One end of a moving air-cylinder barrel must be closed around a fixed 25 mm rod. The barrel has a 45 mm seat between a DIN 472 retaining ring (its inner face is the datum) and a shoulder 7.15 mm further in; the ring's lugs reach to 17.5 mm from the axis, and a fixed pad comes within 3.85 mm outside the datum, or 1.2 mm less in a hard stop. The cover holds a 25 × 31 × 3.5 U-cup seal and a 41.5 × 2 O-ring. On its inner face it carries a bumper, 4 mm thick, with a 28 mm snap bead 0.7 mm high. It sees 1 MPa and stop blows of 3.5 kN, but mustn't guide the rod, since the barrel has its own guide. 1,500 a year.

Every feature is round about one axis, so the cover is turned from aluminium 6061-T6 bar and anodised.

Its 44.9 mm body fills the space between shoulder and ring. The ring takes the blow: it bears on about 88% of its 1.25 mm deep groove, where 3.5 kN gives 3,500 / (0.88 × π × 46.25 × 1.25) = 22 MPa.

Only the seal may touch the rod. The bore is therefore 25.6 mm outside the seal and 26 mm inside it, and there is no bush to fight the barrel's guide. The U-cup opens toward the pressure.

A nose of 31.5 mm passes between the ring's lugs and stands 2 mm out. It raises the metal behind the seal from 1.65 to 3.65 mm, and still clears the pad by 0.65 mm in a hard stop.

On the inner face, a lipped spigot 1.5 mm high holds the bumper by its bead.

The model, in OpenSCAD:

```openscad
/*
Rod cover.

Z points into the barrel from the nose's outer face, which lies 2 mm outside the datum.
Capital names ending in _Z are heights in the whole product: there the datum, COVER_FLANGE_Z,
is at 14.85 and this part's z = 0, COVER_Z, is at 12.85.
*/

$fn = 96;

ROD_D = 25;
EDGE = 0.5;
SMALL_EDGE = 0.3;
COVER_SEAT_D = 45;
CLIP_Z = 13;  // DIN 472 45 x 1.75 and its groove
CLIP_GROOVE_W = 1.85;
BARREL_GROOVE_W = 2.8;
COVER_SHOULDER_Z = 22;
COVER_PLAY = 0.1;  // anodising takes 0.035 of it
COVER_NOSE_D = 31.5;
COVER_NOSE_L = 2;
COVER_GROOVE_D = 41.8;
COVER_GROOVE_Z = 17.8;
COVER_LAND_D = 25.6;  // only the seal touches the rod, which is no guide
COVER_THROAT_D = 26;
ROD_SEAL_Z = 16.5;
ROD_SEAL_D = 31;
ROD_SEAL_GROOVE_W = 4;
BUMPER_BORE = 29;
SPIGOT_L = 1.5;
BEAD_BORE = 28;  // snaps behind the lip of a spigot
BEAD_GROOVE_W = 0.8;
COVER_FLANGE_Z = CLIP_Z + CLIP_GROOVE_W;
COVER_Z = COVER_FLANGE_Z - COVER_NOSE_L;
COVER_L = COVER_SHOULDER_Z + SPIGOT_L - COVER_Z;

// The section of a ring, to be revolved.
module ring_section(bore, outside, height, z = 0) {
    translate([bore / 2, z])
        square([(outside - bore) / 2, height]);
}

// The outline of the lipped spigot that holds a bumper, from its seat at z upward.
function bumper_spigot(z) =
    let (root = BEAD_BORE / 2, lip = BUMPER_BORE / 2)
    [
        [root, z],
        [root, z + BEAD_GROOVE_W],
        [lip, z + BEAD_GROOVE_W],
        [lip, z + SPIGOT_L - SMALL_EDGE],
        [lip - SMALL_EDGE, z + SPIGOT_L]
    ];

outer_r = (COVER_SEAT_D - COVER_PLAY) / 2;
nose_r = COVER_NOSE_D / 2;
nose_l = COVER_NOSE_L;
land_r = COVER_LAND_D / 2;
throat_r = COVER_THROAT_D / 2;
seal_z = ROD_SEAL_Z - COVER_Z;
seat_z = COVER_L - SPIGOT_L;

module cover() {
    rotate_extrude()
        difference() {
            polygon(concat(
                [
                    [land_r + EDGE, 0],
                    [nose_r - SMALL_EDGE, 0],
                    [nose_r, SMALL_EDGE],
                    [nose_r, nose_l],
                    [outer_r - SMALL_EDGE, nose_l],
                    [outer_r, nose_l + SMALL_EDGE],
                    [outer_r, seat_z - SMALL_EDGE],
                    [outer_r - SMALL_EDGE, seat_z]
                ],
                bumper_spigot(seat_z),
                [
                    [throat_r + SMALL_EDGE, COVER_L],
                    [throat_r, COVER_L - SMALL_EDGE],
                    [throat_r, seal_z],
                    [land_r, seal_z],
                    [land_r, EDGE]
                ]
            ));
            // Grooves for rod seal and O-ring
            ring_section(ROD_D, ROD_SEAL_D, ROD_SEAL_GROOVE_W, seal_z);
            ring_section(COVER_GROOVE_D, COVER_SEAT_D, BARREL_GROOVE_W, COVER_GROOVE_Z - COVER_Z);
        }
}

cover();
```
